Please design the contact that takes minus from the top of two stacked LR44 cells to a circuit board, in a toy that draws about 20 mA and gets shaken and dropped.

Datum: the top of the tallest stack, on the cells' axis. The minus cap is 9 mm across. The shortest stack ends 0.8 lower. The well's ceiling is 1.3 above the datum, and ribs stop the cells if they are pushed up by 0.25. A slot through the roof, 4.15 × 0.3, stands 5.2 mm to one side of the axis. The board's underside is 3.3 above the datum; the board is 0.8 thick, with a 0.9 hole over the slot for soldering. The contact goes in from below and is glued into the slot, which the glue also seals. Keep at least 0.5 N on the cap with any cells. Damp air is possible. 500,000 a year.

A leaf that crosses the cells gives the longest spring in 1.3 mm of height. It is stamped and formed from 301 spring steel, 0.15 thick and 4.6 wide, then nickel plated for solder and contact.

The leaf reaches 8.9 mm from its leg to a bend that lies on the cap. Its rate is 3EI/L³, about 1 N/mm. The first bend is made 10° less than it sits, so the free leaf hangs about 1.5 mm low: roughly 1.4 N on the tallest cells and 0.7 on the shortest. At the 4 mm wide leg the stress is near 830 MPa, so the strip must be full hard. Bends have an inner radius of four thicknesses.

Above the ceiling the strip steps in to 4 mm, and the shoulders left on both sides take the cells' push, not the solder. The glue in the slot keeps the leg from leaning, which would cost the leaf some of its force. A 0.7 mm lug passes through the board.

The part in build123d (millimetres):

```python
"""Minus contact. Presses on the upper cell's cap, down to the shortest LR44.
X runs from the leg along the leaf, Z up from the toy's axis: the top of the tallest stack, on the cells' axis, is at (5.2, 0, 1.5).
Drawn as it sits on the tallest cells, with a first bend of 90 degrees; it is made with 80, so that the free leaf hangs lower."""

from build123d import *

cell_h = 5.4
belly_z = -9.2  # the face between cover and body
leaf_room = 1.3
cell_drop = 0.1
cell_z = belly_z - cell_drop
stack_z = cell_z + 2 * cell_h
ceiling_z = stack_z + leaf_room
board_t = 0.8
electrode_z = 5.2
board_z = electrode_z - board_t / 2
bend_ratio, shoulder_w, lug_w, lug_r, lug_z = 4, 0.3, 0.7, 0.2, 6.3
minus_w = 4.6
minus_t = 0.15
minus_arm = 8.9
cap_touch = stack_z + 0.15 * minus_t
MINUS_PATH = [(0, lug_z), (0, ceiling_z - 0.7), (minus_arm - 1.3, ceiling_z - 0.7), (minus_arm, cap_touch), (minus_arm + 0.8, cap_touch + 0.3)]  # middle line as (x, z), from the lug's top
MINUS_LUG = [(lug_z, lug_w), (board_z - 0.15, minus_w - 2 * shoulder_w)]  # top and width of each step
path = MINUS_PATH
lug = MINUS_LUG
width = minus_w
thickness = minus_t

with BuildPart() as strip:
    with BuildLine(Plane.XZ):
        FilletPolyline(*path, radius=(bend_ratio + 0.5) * thickness)
    with BuildSketch(Plane.XY.offset(lug_z)):
        Rectangle(thickness, width)
    sweep()
    with BuildSketch(Plane.YZ):
        with Locations((0, ceiling_z)):
            Rectangle(2 * width, lug_z, align=(Align.CENTER, Align.MIN))
        for top, across in lug:
            RectangleRounded(across, 2 * top, lug_r, mode=Mode.SUBTRACT)
    extrude(amount=thickness, both=True, mode=Mode.SUBTRACT)

result = strip.part
```
